Screwed to each face of a turning idler pulley, this piece keeps a toothed belt from wandering off and holds a ball bearing in the bore. From the pulley's axis, the teeth end at 71.4 mm diameter and the belt's back at 75.7; the bearing's outer ring, flush with the face, covers 44 to 52 mm, and a standing bush of 32 mm comes out through the middle. There are three M3 threads on a 59 mm circle, the housing's wall is 14 mm from the pulley's face, the speed is 1,304 rpm, and 2,000 pieces are used a year.

A thin ring does both jobs. It is turned from 6061-T6 tube, parted off at 2 mm, drilled and anodised.

The outside is 78 mm, 1.15 mm above the belt's back all round, so the belt can't climb over. From 71.4 mm outward the inner face falls away by 0.6 mm. A belt that comes in slightly off line meets this slope instead of a sharp edge.

The 47 mm bore covers the outermost 2.5 mm of the bearing's outer ring. That is enough to hold it, and stays off the seal and the standing bush.

Three 3.4 mm holes take M3 button screws. With heads 1.65 mm high, the whole stands 3.7 mm out from the pulley, well inside the 14 mm to the wall.

The model, in CadQuery:

```python
"""Pulley flange."""

import cadquery as cq

PULLEY_D = 71.4
RIM_D, RIM_T, RIM_FLARE, RIM_HOLE_D = 78, 2, 0.6, 3.4  # pulley flanges
RIM_BORE = 47
RIM_PCD = 59

# The half section, (radius, z), turned about the Z axis
flange = (
    cq.Workplane("XZ")
    .polyline([
        (RIM_BORE / 2, 0),
        (PULLEY_D / 2, 0),
        (RIM_D / 2, RIM_FLARE),
        (RIM_D / 2, RIM_T),
        (RIM_BORE / 2, RIM_T),
    ])
    .close()
    .revolve(360, (0, 0, 0), (0, 1, 0))
)

holes = (
    cq.Workplane("XY")
    .polarArray(RIM_PCD / 2, 0, 360, 3)
    .circle(RIM_HOLE_D / 2)
    .extrude(RIM_T)
)

result = flange.cut(holes)
```
